The ball caster of a small indoor robot has to stand lower than its own height allows, and this spacer fills the first 3.2 mm below the robot's circuit board. From the caster's centre, the board has two 2.4 mm holes, 6.73 mm to the left and right, for 2.18 mm screws that clamp the whole stack. Against its lower face lies a second spacer and then the caster's flange, a 12.2 mm round with a 5.6 mm round at each screw. Solder pads begin 6.7 mm behind the centre and 10.5 mm to each side, and must stay free. The caster presses up with 12 N at most; 2,000 spacers are needed a year.

Clamped flat between two faces, the spacer sees only compression, and 12 N is little for any plastic. It is an ABS injection moulding.

Its outline follows the caster's flange: a 12.2 mm round, a 5.6 mm round at each screw and tangents between them. The clamp force then goes straight through the stack, and the piece stays clear of the solder pads.

A solid disc 3.2 mm thick would sink as it cools. A 7 mm hole in the middle leaves a ring about 2.5 mm wide, closer to the 1.5 mm or so round each 2.4 mm screw hole.

All walls have 1° of draft from the wider face, where the mould parts, so a plain two-part mould is enough.

The model, in build123d:

```python
"""Thick spacer, drawn upside down: its wider face, at z = 0, lies against the board, and z runs down from there."""

import math
from build123d import *

DRAFT = 1
CASTER_SCREW_SPAN = 13.46
CUP_D = 12.2
CUP_EAR_D = 5.6
THICK_SPACER = 3.2
SPACER_BORE = 7
SCREW_HOLE = 2.4
CASTER_HOLES = [(0, side * CASTER_SCREW_SPAN / 2) for side in (-1, 1)]


def caster_outline():
    """The cup's flange and the spacers: a round, an ear at each screw, and tangents between them."""
    big, small = CUP_D / 2, CUP_EAR_D / 2
    rise = (big - small) / (CASTER_SCREW_SPAN / 2)
    run = math.sqrt(1 - rise ** 2)
    at_cup, at_ear = (big * run, big * rise), (small * run, CASTER_SCREW_SPAN / 2 + small * rise)
    with BuildSketch() as outline:
        with BuildLine():
            for s in (1, -1):
                ThreePointArc((s * at_cup[0], -s * at_cup[1]), (s * big, 0), (s * at_cup[0], s * at_cup[1]))
                Line((s * at_cup[0], s * at_cup[1]), (s * at_ear[0], s * at_ear[1]))
                ThreePointArc((s * at_ear[0], s * at_ear[1]), (0, s * (CASTER_SCREW_SPAN / 2 + small)), (-s * at_ear[0], s * at_ear[1]))
                Line((-s * at_ear[0], s * at_ear[1]), (-s * at_cup[0], s * at_cup[1]))
        make_face()
    return outline.sketch


thickness = THICK_SPACER

with BuildPart() as plate:
    extrude(caster_outline(), amount=thickness, taper=DRAFT)
    with BuildSketch():
        Circle(SPACER_BORE / 2)
        with Locations(*CASTER_HOLES):
            Circle(SCREW_HOLE / 2)
    extrude(amount=thickness, taper=-DRAFT, mode=Mode.SUBTRACT)

result = plate.part
```
